- Right wall of a crawler's radiator guard; it also carries a lift cylinder's swivel.
- Datum: y rearward from the sprocket axis, z up from the ground.
- Front plate at y −3,900, z 770 to 2,220. Top plate at z 2,220, back to y −3,230.
- Swivel boss, 169.5 mm across, at (−3,730, 2,110). The cylinder pushes with up to 177 kN and pulls with up to 90 kN, 214 mm outboard of the wall.
- Hull: eight M24 bolts at y −3,780, −3,480, −3,180 and −2,920, z 900 and 1,120.
- Angle sensor at (−3,490, 1,895): four M8 on a 92 mm circle. Its cover: two M12 at (−3,490 ± 40, 1,745).
- Grommets for 44 mm holes at (−3,340, 2,020), (−3,285, 2,120) and (−3,370, 1,895).
- Hose bundle crosses within y −3,560 to −3,360, z 1,285 to 1,446.
- Outdoors, flying stones. 5 a year.

The cylinder decides this wall. At 177 kN and 214 mm outboard it bends the plate with 38 kN m round the swivel boss. I use 30 mm S355, plasma-cut and welded to the front and top plates. The boss lies only 170 mm from the front edge and 110 mm from the top, so those plates stiffen the wall where the moment enters.

The 170 mm boss hole is bored, because it sets the swivel's position. The lower part runs back to y −2,840, which leaves 80 mm behind the last hull bolts. Above z 1,200 the rear edge slopes forward to the end of the top plate. The corner where the slope begins has a 60 mm radius.

Hull bolts pass through 26 mm holes. The sensor and its cover screw into tapped holes, so no nuts are needed inside. The hoses get a 290 × 225 mm window with 40 mm corners. One of 240 × 175 mm is too small: the top hose passes 4 mm below a bare cut edge, which chafes it through as the machine shakes. The larger window leaves 29 mm above the hoses, 35 mm below them and 45 mm at each side, and both its rims are ground to a 3 mm radius.

CAD program (CadQuery, mm):

```python
"""Right guard side."""

import cadquery as cq

CLEAR = {3: 3.4, 5: 5.5, 6: 6.6, 8: 9, 10: 11, 12: 13.5, 16: 17.5, 20: 22, 24: 26}  # ISO 273 medium
YOKE_AT = (-3730, 2110)
POT_AT = (-3490, 1895)
POT_COVER_BOLTS = [(40, -150), (-40, -150)]
CHIN_Z = 770
NOSE_TOP = 1200
GUARD_FRONT = -3900
GUARD_BACK = -3230
GUARD_TOP = 2220
GUARD_T = 30
GUARD_BOLT_Y, GUARD_BOLT_Z = (-3780, -3480, -3180, -2920), (900, 1120)
GUARD_BOLTS = [(y, z) for y in GUARD_BOLT_Y for z in GUARD_BOLT_Z]
LIFT_HOSE_WAYS = [(-3340, 2020), (-3285, 2120)]
POT_CABLE_WAY = (-3370, POT_AT[1])
GROMMET_D = 44


def make_left_guard_side():
    plate = (
        cq.Workplane("YZ", origin=(GUARD_T, 0, 0))
        .polyline([
            (GUARD_FRONT, GUARD_TOP),
            (GUARD_FRONT, CHIN_Z),
            (-2840, CHIN_Z),
            (-2840, NOSE_TOP),
            (GUARD_BACK, GUARD_TOP),
        ])
        .close()
        .extrude(-GUARD_T)
    )
    plate = plate.edges("|X").edges(">Y").edges("<Z").fillet(40)
    plate = plate.edges("|X").edges(">Y").edges(">Z").fillet(60)
    return (
        plate
        .pushPoints([YOKE_AT]).hole(170)
        .pushPoints(GUARD_BOLTS).hole(CLEAR[24])
        .pushPoints([*LIFT_HOSE_WAYS, POT_CABLE_WAY]).hole(GROMMET_D)
        .center(*POT_AT)
        .polarArray(92 / 2, 0, 360, 4).hole(8)
        .pushPoints(POT_COVER_BOLTS).hole(12)
    )


# hoses of the rotor unit
hose_window = (
    cq.Workplane("YZ")
    .center((-3605 - 3315) / 2, (1250 + 1475) / 2)
    .rect(3605 - 3315, 1475 - 1250)
    .extrude(GUARD_T)
    .edges("|X")
    .fillet(40)
)

piece = make_left_guard_side().cut(hose_window)

# both rims of the hose window are ground round, to spare the hoses
result = (
    piece.faces("<X or >X")
    .edges(cq.selectors.BoxSelector((-1, -3606, 1249), (GUARD_T + 1, -3314, 1476), boundingbox=True))
    .fillet(3)
)
```
